Carries one side of a 19 inch screen on a friction hinge. 4,000 a year, for left and right.

Datum: hinge axis; y up the screen, z towards its face.

- Bolt: 7.85 mm. A 14 mm friction washer on each face, clamped with 4.5 kN, resists turning with 6 N m.
- Panel: M3 screws pass through the leaf into its side at y 93 and 330, z 4.4.
- Screen housing: M3 screws end in the leaf at y 38, 200 and 248, z 4.4.
- Shut stop: a disc on an M4 screw at y 19.5, z 0, loaded with 205 N.
- Open stop: a fixed edge 14.0 behind and 7.3 above the axis must meet the leaf's edge at 120 degrees.
- Room: 3.5 between panel and housing side; z from -10 to 11.4; y up to 360.
- The leaf carries 2.1 kg with its centre 0.2 m out.

With 3.5 mm of room the leaf is a flat bar, 3 thick. The open stop settles its width: at 120 degrees that edge lies 14.0 x 0.866 - 7.3 x 0.5 = 8.5 from the leaf's centreline, so the leaf is 17 wide, with a round end of the same width about the axis.

It runs up to y = 355, past the last panel screw, so it supports the panel along nearly its whole side. Turning against 6 N m puts 6,000 / 143 = 42 MPa on the section through the M4 hole.

The eye is the hard-worked place: 4.5 kN on the ring between the 8 mm bore and the 14 mm washer is 43 MPa, with rubbing. So the leaf is C45, laser-cut, with the bore reamed to 8 and the eye induction-hardened to 50 HRC, then blackened. The rest stays soft, which suits the tapped M3 and M4 holes. All holes go straight through, so one leaf serves both sides.

The model, in OpenSCAD:

```openscad
// Hinge leaf. Runs up the display's side and carries the panel. X is its thickness, Y its length from the hinge.

$fn = 96;

M3 = 3;
M4 = 4;
M3_CLEAR = 3.4;
DECK_Z = 19.6;
HINGE_Z = 32;
LEAF_T = 3;
LEAF_W = 17;
LEAF_END = 355;
CAM_Y = 20;
CAM_THROW = 0.5;
BOLT_D = 8;
SCREW_Z = HINGE_Z - DECK_Z - 8;

CAM_SCREWS = [[CAM_Y - CAM_THROW, 0]];
LEAF_SCREWS = [for (y = [38, 200, 248]) [y, SCREW_Z]];
PANEL_SCREWS = [for (y = [93, 330]) [y, SCREW_Z]];

module holes(points, d) {
    for (p = points) translate(p) circle(d = d);
}

module leaf() {
    rotate([90, 0, 90])
        linear_extrude(LEAF_T)
            difference() {
                union() {
                    translate([0, -LEAF_W / 2]) square([LEAF_END, LEAF_W]);
                    circle(d = LEAF_W);
                }
                circle(d = BOLT_D);
                holes(LEAF_SCREWS, M3);
                holes(PANEL_SCREWS, M3_CLEAR);
                holes(CAM_SCREWS, M4);
            }
}

leaf();
```
